Background: a tipping fork's backrest has two strong main rails and a lighter rail outside each. Short ties hold the lighter rails out.
- The gap between the main rail's outer face and the light rail's inner face is 620.
- Both rails are 80 deep, with their front and rear faces in line. The tie must not stand proud of either, because panels lie just in front, on rubber pads 10 thick on the rails.
- The main rail's long edges are rounded to a radius of 12, the light rail's to 6.
- The light rail is 50 wide. It hands the tie up to 3.3 kN, square to the backrest, when the pack lies on it.
- Treat the tie as held only at the main rail.
- Both ends are welded.
- Weather and stone chips are normal.
- Four per fork make 240 a year.

Held at one end, the tie sees 3.3 kN at the light rail's middle, 645 mm out: 2.1 kN m.

Hollow section 50 x 80 x 3, set with its 80 mm side in the load's direction, has a modulus of about 15,300 mm³ and so carries 139 MPa. S355 leaves a factor of 2.5. Laid flat it would be weaker and would not fill the rails' depth.

The 80 mm depth also keeps both faces flush with the rails, so nothing touches the panels. The end at the light rail can be welded on all four sides.

At the main rail a square end can't. Cut to the gap's 620 mm, the tie's two 50 mm walls, which carry most of the bending, would stop over the rail's rounded edges, with a gap of 4 mm at their inner face and 12 mm at their outer. Welds along the rail's flat 56 mm on the other two walls alone would see about 680 MPa, far beyond S355. So the 50 mm walls reach 4 mm further at this end, which makes the tie 624 mm long overall, with the end cut to the rail's rounded edges. The groove that is left, 8 mm wide at the outside, is filled with weld through the whole wall and ground flush. All four walls are then joined, and the joint sees the tie's own 139 MPa. The tie can't go in from the front between two rails that are already set, so it is put onto the main rail first and the light rail after it.

At two of the four ties, the saddle plate of the fork's pivot ear lies over the rear groove. The plate's designer is asked to have it put on only after that groove is welded and ground flush.

Each tie is sawn square at 624 mm, and then gets a profile cut at the main rail's end. It has no left or right hand: on the fork's other side it is turned end for end.

The part in CadQuery (millimetres):

```python
"""Back tie."""

import cadquery as cq

INNER_Y = 420
BACK_Z = (100, 180)
SIDE_Y = 1115
RAIL_W, RAIL_R, TIE_LAP = 100, 12, 4  # the main rail's width and rounded edges, and how far the tie reaches over these


def box_tube(us, vs, wall, a, b):
    """A hollow section to EN 10219."""
    width, height = us[1] - us[0], vs[1] - vs[0]
    plane = cq.Workplane("XZ", origin=(sum(us) / 2, b, sum(vs) / 2))
    outer = plane.rect(width, height).extrude(b - a).edges("|Y").fillet(2 * wall)
    inner = plane.rect(width - 2 * wall, height - 2 * wall).extrude(b - a).edges("|Y").fillet(wall)
    return outer.cut(inner)


def make_back_tie():
    """Its end at the main rail, toward -y, is cut to that rail's rounded edges, so that all four walls can be welded."""
    half = (SIDE_Y - 25 - INNER_Y - 50) / 2
    rail = (
        cq.Workplane("YZ", origin=(-30, -half - RAIL_W / 2, sum(BACK_Z) / 2))
        .rect(RAIL_W, BACK_Z[1] - BACK_Z[0])
        .extrude(60)
        .edges("|X")
        .fillet(RAIL_R)
    )
    return box_tube((-25, 25), BACK_Z, 3, -half - TIE_LAP, half).cut(rail)


result = make_back_tie()
```
